Four cross beams carry the machinery in a cart: two vacuum pumps, a sheet floor and the columns under a robot arm. One design should serve all four places.

Measured from the middle of the beam and its underside:

- It spans 1,546 mm between two side rails, whose 9 mm holes face its ends at heights of 20 and 60 mm.
- The floor lies on top, 80 mm up, with 5.5 mm holes at ±730. Its M5 screws also earth the cart's frame through the beams, so the threads must be bare metal.
- Pump mounts with M6 studs stand at ±320 and ±620, 185 N each.
- Columns stand at ±110. M8 screws reach them from below through the beam. When the arm stops suddenly, both press with up to 1,400 N each, or one alone with up to 1,950 N.
- All positions on top are on the centre line.

Quantity: 160 a year. Surroundings: warm cabinet air, up to about 45 °C.

The beam bends most at the columns, when both press: each end carries 1,400 + 2 × 185 = 1,770 N, which makes about 1,040 N m there. The 9 mm column holes weaken just that section. A 40 × 80 mm extruded profile in 6063-T6 still has a section modulus of about 24,300 mm³ left, so the stress is 43 MPa, well inside what the alloy bears.

The profile's two 6.8 mm cores lie at 20 and 60 mm, opposite the side rails' holes. They are the tapping size for M8, so the ends are just threaded, 24 mm deep.

On top, M5 threads take the floor and M6 threads the pump mounts. All enter the 14 mm middle web and stop above the upper core.

Every beam gets every hole, so there is one drawing and no wrong place for it. It is sawn, drilled and anodised, with its end edges broken by 0.25 mm. All threads are cut after anodising: the oxide insulates, and the earth bond runs through them.

CAD program (CadQuery, mm):

```python
"""Floor beam."""

import cadquery as cq

EDGE_BREAK = 0.25  # on the cut edges of sheets, rails and beams, which a hand meets
PITCH = {5: 0.8, 6: 1}
CLEAR = {8: 9}
HALF = 813
BAR = 40
INSIDE = HALF - BAR
COLUMN_X = 110
FLOOR_SCREW_X = 730
PUMP_X = 470
PUMP_FEET = 150


def tapped(thread, depth):
    """Cutter for a blind tapped hole that goes down from the origin."""
    core, deep = thread - PITCH[thread], depth + 2 * PITCH[thread]
    return (
        cq.Workplane("XZ")
        .polyline([
            (0, 0),
            (thread / 2, 0),
            (thread / 2, -depth),
            (core / 2, -depth),
            (core / 2, -deep),
            (0, -deep - 0.3 * core),
        ])
        .close()
        .revolve(360, (0, 0), (0, 1))
    )


height = 2 * BAR
cores = range(BAR // 2, height, BAR)  # heights of the profile's screw cores, over its underside

# Closed-face aluminium profile, 40 wide, with crossed webs that take screws, and an M8 core where they cross
section = cq.Workplane("YZ", origin=(-INSIDE, 0, height / 2))
hollows = (
    section
    .rarray(23, height - 17, 2, 2).rect(9, 9).extrude(2 * INSIDE)
    .rarray(23, 1, 2, 1).rect(9, 26).extrude(2 * INSIDE)
    .edges("|X").fillet(2)
)
screw_cores = section.pushPoints([(0, z - height / 2) for z in cores]).circle(3.4).extrude(2 * INSIDE)

part = (
    section.rect(BAR, height).extrude(2 * INSIDE)
    .edges("|X").fillet(2)
    .faces("<X or >X").edges().chamfer(EDGE_BREAK)
    .cut(hollows)
    .cut(screw_cores)
)

# M8 threads in the ends of the cores
for s in (-1, 1):
    part = part.cut(
        cq.Workplane("YZ", origin=(s * INSIDE, 0, 0))
        .pushPoints([(0, z) for z in cores])
        .circle(8 / 2)
        .extrude(-s * 24)
    )

# Column screws
part = part.cut(
    cq.Workplane("XY")
    .pushPoints([(-COLUMN_X, 0), (COLUMN_X, 0)])
    .circle(CLEAR[8] / 2)
    .extrude(height)
)

# Floor screws and pump feet
for s in (-1, 1):
    part = part.cut(tapped(5, 11).translate((s * FLOOR_SCREW_X, 0, height)))
    for x in (-PUMP_FEET, PUMP_FEET):
        part = part.cut(tapped(6, 12).translate((s * PUMP_X + x, 0, height)))

result = part
```
